A hand loom held in the lap has four bare ends of M6 × 1 threaded rod. This piece closes each of them. Two also clamp a bar to the rods, and two stop the wing nuts from running off.

- Rod end: 0.6 mm chamfer. On the clamping side it stands 7 mm out of the bar's flat outer face, around a 6.3 mm hole.
- The piece must tighten against the rod's end, and unscrew again with a spanner.
- Clamping force: up to about 670 N, from a tightening torque of 0.8 N m on a hex nut and washer at the bar's inner face, turned once this piece is tight on the rod.
- Room: the table is 7 mm below the rod's axis, and a wing nut's wings pass 7.5 mm from it.
- No sharp edges toward hands or yarn.
- Needed: 400 a year, from a printing workshop without moulds.

The 7 mm of rod fixes the depth: the thread is tapped 7 mm deep, so the rod seats at its end just as the nut meets the bar. After the countersink and the rod's chamfer about 6 mm engage. The hole goes on 1.5 mm for the tap's lead.

The body is a hexagon 12 mm across flats. Its rounded corners reach 6.8 mm from the axis, inside the 7 mm of room, and at least 2.6 mm of plastic surrounds the thread, least at its end inside the dome. An 11.6 mm dome covers the end, with 2.9 mm over the hole, and gives hands and yarn nothing to catch on.

It is solid PLA, printed mouth down, so only the hole's small floor has to be bridged. The 5 mm core hole is then drilled and tapped M6.

CAD program (OpenSCAD, mm):

```openscad
// Cap nut.

$fn = 96;

THREAD = 6;
PITCH = 1;
TAP_DRILL = THREAD - PITCH;
NUT_FLATS = 12;
CAP_HEX_HEIGHT = 5.6;
DOME_D = 11.6;
NUT_CHAMFER = 45;  // degrees
CAP_SHOULDER = 20;  // degrees
NUT_CORNER = 1;  // radius of the corners
MOUTH = 6.8;  // diameter of a thread's countersink
CAP_THREAD = 7;  // each cap is tightened until the rod seats at the end of its thread
CAP_DEPTH = CAP_THREAD + 1.5 * PITCH;  // room for the tap's lead
eps = 0.01;

// The nut's hexagonal body, its corners chamfered at both ends, with the dome on top.
module domed_hexagon(height, top_chamfer) {
    land = DOME_D / 2;
    corner = NUT_FLATS / 2 / cos(30);
    rise = (corner - land) * tan(NUT_CHAMFER);
    drop = (corner - land) * tan(top_chamfer);

    intersection() {
        translate([0, 0, -eps])
            linear_extrude(height + land + 2 * eps)
                offset(r = NUT_CORNER)
                    offset(delta = -NUT_CORNER)
                        circle(r = corner, $fn = 6);

        rotate_extrude()
            polygon(concat(
                [[0, 0], [land, 0], [corner, rise], [corner, height - drop]],
                [for (a = [0 : 360 / $fn : 90]) [land * cos(a), height + land * sin(a)]]
            ));
    }
}

// The tapping hole and its 90 degree countersink, open at z = 0.
module threaded_hole(depth) {
    translate([0, 0, -eps]) {
        cylinder(h = depth + eps, d = TAP_DRILL);
        cylinder(h = MOUTH / 2 + eps, r1 = MOUTH / 2 + eps, r2 = 0);
    }
}

module nut() {
    difference() {
        domed_hexagon(CAP_HEX_HEIGHT, CAP_SHOULDER);
        threaded_hole(CAP_DEPTH);
    }
}

nut();
```
